Fifty times a year we need a lid for the motor controller of an outdoor tracked carrier. It stands on a flat base, 152 x 240 mm, over a rubber gasket, and M4 screws come up through the base at the corners of a 100 x 218 mm rectangle. The base's own screws, with 8.5 mm heads, lie 68 mm from its long middle line and must stay reachable. Under the lid are a 196 x 104 mm circuit board and cable loops up to 81 mm high. One long side takes five sealed sockets: two M24 x 1.5, one M25 x 1.5 and two M12 x 1, each with an 8 mm threaded stem and an O-ring under a flange 8 mm wider than its thread. An aerial socket and a breather, M6 x 0.75, go on top. Rain, mud, knocks, -20 to 55 °C.

Five threaded ports need thick metal on one side while the rest can be thin, which rules out bent sheet. At fifty a year a die isn't repaid but a sand-casting pattern is, so the lid is cast in A356. Walls are 4 mm, with 1° of draft and 3 mm fillets inside.

It measures 122 x 240 x 93 mm. That leaves 89 mm of height inside and almost 3 mm beside the base's screw heads. The corners stay solid for M4 threads 11 mm deep.

The socket side thickens to 11 mm as cast, and the roof to 6.6 mm under its two fittings. A drafted, rough wall won't seal an O-ring, so each port gets a milled spot face 10 mm wider than its thread. That leaves 9 mm of metal at the sockets, enough for the 8 mm stems, and 5 mm at the roof fittings. The large and small sockets alternate, with 6 mm or more between their spot faces. The rim is faced flat for the gasket.

The model, in FreeCAD:

```python
"""Controller cover."""

import math
import FreeCAD as App
import Part
from FreeCAD import Vector

COARSE = {3: 0.5, 4: 0.7, 5: 0.8, 6: 1, 8: 1.25, 10: 1.5, 12: 1.75, 16: 2}
DRAFT = 1
COVER = (122, 240, 93)
COVER_WALL, COVER_R, COVER_SCREW, COVER_BOSS_D, COVER_THREAD, COVER_FILLET = 4, 6, (50, 109), 15, 11, 3
SOCKET_X, SOCKET_Z, POWER_Y, SUPPLY_Y, SIGNAL_Y, AERIAL, BREATHER = 58, 53, (-70, 0), 70, (-36, 34), (8, 105), (-30, 7)
POWER_THREAD, SUPPLY_THREAD, SIGNAL_THREAD, ROOF_THREAD = (24, 1.5), (25, 1.5), (12, 1), (6, 0.75)
SOCKET_WALL, SOCKET_WALL_FROM, ROOF_WALL, SPOT_RIM, SPOT_DEPTH = 9, (20, 35), 5, 5, 1.6  # thicker walls for the threads, and a spot face round each


def cover_draft(z):
    return z * math.tan(math.radians(DRAFT))


def socket_place(y):
    """On a spot face of the cover's rear wall, with the direction out."""
    return Vector(SOCKET_X, y, SOCKET_Z), Vector(1, 0, 0)


def roof_place(at):
    return Vector(*at, COVER[2] - SPOT_DEPTH), Vector(0, 0, 1)


REAR_PORTS = [(socket_place(y), size, SOCKET_WALL) for row, size in ((POWER_Y, POWER_THREAD), ((SUPPLY_Y,), SUPPLY_THREAD), (SIGNAL_Y, SIGNAL_THREAD)) for y in row]
ROOF_PORTS = [(roof_place(at), ROOF_THREAD, ROOF_WALL) for at in (AERIAL, BREATHER)]


def rectangle(w, l, z, r=0):
    """A centred rectangular wire at height z, with corners of radius r."""
    x, y = w / 2 - r, l / 2 - r
    corners = [Vector(x, y, z), Vector(-x, y, z), Vector(-x, -y, z), Vector(x, -y, z)]
    if r == 0:
        return Part.makePolygon(corners + corners[:1])
    arcs = [Part.makeCircle(r, c, Vector(0, 0, 1), 90 * i, 90 * (i + 1)) for i, c in enumerate(corners)]
    edges = []
    for arc, following in zip(arcs, arcs[1:] + arcs[:1]):
        start = arc.valueAt(arc.LastParameter)
        end = following.valueAt(following.FirstParameter)
        edges += [arc, Part.LineSegment(start, end).toShape()]
    return Part.Wire(edges)


def drafted_block(w, l, z, height, r=0):
    """A block that stands on height z and narrows upwards by the draft."""
    d = cover_draft(height)
    top = rectangle(w - 2 * d, l - 2 * d, z + height, r - d if r else 0)
    return Part.makeLoft([rectangle(w, l, z, r), top], True, True)


def cover_room(stock=0):
    """The cover's hollow, from that far under its rim."""
    w, l, h = COVER[0] - 2 * COVER_WALL, COVER[1] - 2 * COVER_WALL, COVER[2] - COVER_WALL
    grow = 2 * cover_draft(stock)
    # the corners are left as bosses
    along, across = [
        drafted_block(a + grow, b + grow, -stock, h + stock)
        for a, b in ((w, 2 * COVER_SCREW[1] - COVER_BOSS_D), (2 * COVER_SCREW[0] - COVER_BOSS_D, l))
    ]
    room = along.fuse(across).removeSplitter()

    start, full = SOCKET_WALL_FROM
    profile = [
        (w / 2, start),
        (w / 2, h),
        (SOCKET_X - SOCKET_WALL - cover_draft(h - SOCKET_Z), h),
        (SOCKET_X - SOCKET_WALL + cover_draft(SOCKET_Z - full), full),
    ]
    points = [Vector(x, -l, z) for x, z in profile]
    thick_wall = Part.Face(Part.makePolygon(points + points[:1])).extrude(Vector(0, 2 * l, 0))
    room = room.cut(thick_wall).removeSplitter()

    room = room.makeFillet(COVER_FILLET, [e for e in room.Edges if e.CenterOfMass.z > 1])
    for (at, out), _, wall in ROOF_PORTS:
        room = room.cut(Part.makeCone(6, 9, ROOF_WALL, at - out * wall, out))
    return room


def cover_skin(stock=0):
    w, l, h = COVER
    grow = 2 * cover_draft(stock)
    skin = drafted_block(w + grow, l + grow, -stock, h + stock, COVER_R)
    return skin.makeFillet(3, [e for e in skin.Edges if e.CenterOfMass.z > h - 1])


def make_controller_cover():
    cover = cover_skin().cut(cover_room())
    for x in (-COVER_SCREW[0], COVER_SCREW[0]):
        for y in (-COVER_SCREW[1], COVER_SCREW[1]):
            cover = cover.cut(Part.makeCylinder(4 / 2, COVER_THREAD, Vector(x, y, 0)))
            cover = cover.cut(Part.makeCylinder((4 - COARSE[4]) / 2, COVER_THREAD + 3, Vector(x, y, 0)))
    for (at, out), (d, _), wall in REAR_PORTS + ROOF_PORTS:
        cover = cover.cut(Part.makeCylinder(d / 2 + SPOT_RIM, COVER_WALL, at, out))
        cover = cover.cut(Part.makeCylinder(d / 2, wall + 2, at, out * -1))
    return cover.removeSplitter()


result = make_controller_cover()
Part.show(result)
```
